- Holds three floor sensors inside the front sill of a delivery robot, so that it sees a stair edge in time.
- Datum: floor midway between the drive wheels; x right, y rearward, z up.
- Aim: from about 257 mm up, all three look at the floor 650 mm ahead of the front castors, which touch it at y −154.
- Two drop sensors at x ±136 (screws 28 mm apart) and one camera at x 0 (screws 68 mm apart). Each is 16 mm long and 12 mm high, with M3 screws.
- The part lies against a moulded ledge whose underside is at z 273. M4 screws pass through at (±40, −170) and (±112, −170). Round each screw a boss of the sill, 17 mm across, presses the part up from below; its top is at z 271.5.
- Below, the sill's floor is at z 249; in front, its wall is at y −242. The sensors look out through three windows in that floor, from y −238 to −202: 32 mm wide at x ±136 and 72 mm wide at x 0.
- Load: 40 g of sensors and the shaking of the drive.
- 2,000 a year, from a shop with laser and press brake.

The aim sets the angle. The sight line drops 257 mm over about 606 mm, so the sensors tilt down by 23 degrees. One degree more would bring the spot about 30 mm closer. That is why all three sit on one flange with a single bend: they share one angle, and only one has to be held.

With so little load, 1.5 mm steel sheet is enough. It is laser-cut, bent once and zinc-plated. At 316 mm wide it carries the drop sensors out to the castors' tracks.

The level part, 23 mm deep, is clamped against the ledge through four 4.5 mm holes. The tilted flange is 22 mm long. The sensors hang under it, and their lowest corner stays about 3.6 mm above the sill's floor.

Their M3 holes are tapped in the sheet, so no nut has to be held in the narrow sill.

CAD program (CadQuery, mm):

```python
"""Sensor bracket."""

import math

import cadquery as cq

WALL = 3
LEDGE_Z = 276
CASTER_X = 136
LOOK_DOWN, LOOK_T, LOOK_KNEE, LOOK_LEG, LOOK_W = 23, 1.5, -183, 22, 316
LOOKS = {"Drop sensor": (20, (CASTER_X, -CASTER_X)), "Floor camera": (60, (0,))}  # width, places
LOOK_L = 16
LOOK_EAR = 8
SIDES = (1, -1)
CLEAR = {3: 3.4, 4: 4.5, 5: 5.5, 6: 6.6, 2.9: 3.4, 4.2: 4.5, 4.8: 5.5}  # clearance holes

LOOK_Z = LEDGE_Z - WALL - LOOK_T
slope = math.radians(LOOK_DOWN)
LOOK_SLOPE = cq.Plane(
    origin=(0, LOOK_KNEE, LOOK_Z),
    xDir=(1, 0, 0),
    normal=(0, -math.sin(slope), math.cos(slope)),
)
LOOK_SCREWS = [
    (x + s * (width + LOOK_EAR) / 2, LOOK_L / 2 + 2 - LOOK_LEG)
    for width, xs in LOOKS.values()
    for x in xs
    for s in SIDES
]
LEDGE_SCREWS = [(s * x, -170) for s in SIDES for x in (40, 112)]
LEDGE_REAR = -156

tip = LOOK_SLOPE.toWorldCoords((0, -LOOK_LEG, 0))
tip_top = LOOK_SLOPE.toWorldCoords((0, -LOOK_LEG, LOOK_T))
knee_top = (LOOK_KNEE - LOOK_T * math.tan(slope / 2), LOOK_Z + LOOK_T)

bracket = (
    cq.Workplane("YZ")
    .polyline(
        [
            (tip.y, tip.z),
            (LOOK_KNEE, LOOK_Z),
            (LEDGE_REAR - 4, LOOK_Z),
            (LEDGE_REAR - 4, LOOK_Z + LOOK_T),
            knee_top,
            (tip_top.y, tip_top.z),
        ]
    )
    .close()
    .extrude(LOOK_W / 2, both=True)
)

# the bend, inside and outside
bracket = bracket.edges(cq.selectors.NearestToPointSelector((0, LOOK_KNEE, LOOK_Z))).fillet(LOOK_T)
bracket = bracket.edges(cq.selectors.NearestToPointSelector((0, *knee_top))).fillet(2 * LOOK_T)

ledge_holes = (
    cq.Workplane("XY", origin=(0, 0, LOOK_Z))
    .pushPoints(LEDGE_SCREWS)
    .circle(CLEAR[4] / 2)
    .extrude(LOOK_T)
)
look_holes = cq.Workplane(LOOK_SLOPE).pushPoints(LOOK_SCREWS).circle(3 / 2).extrude(LOOK_T)

result = bracket.cut(ledge_holes).cut(look_holes)
```
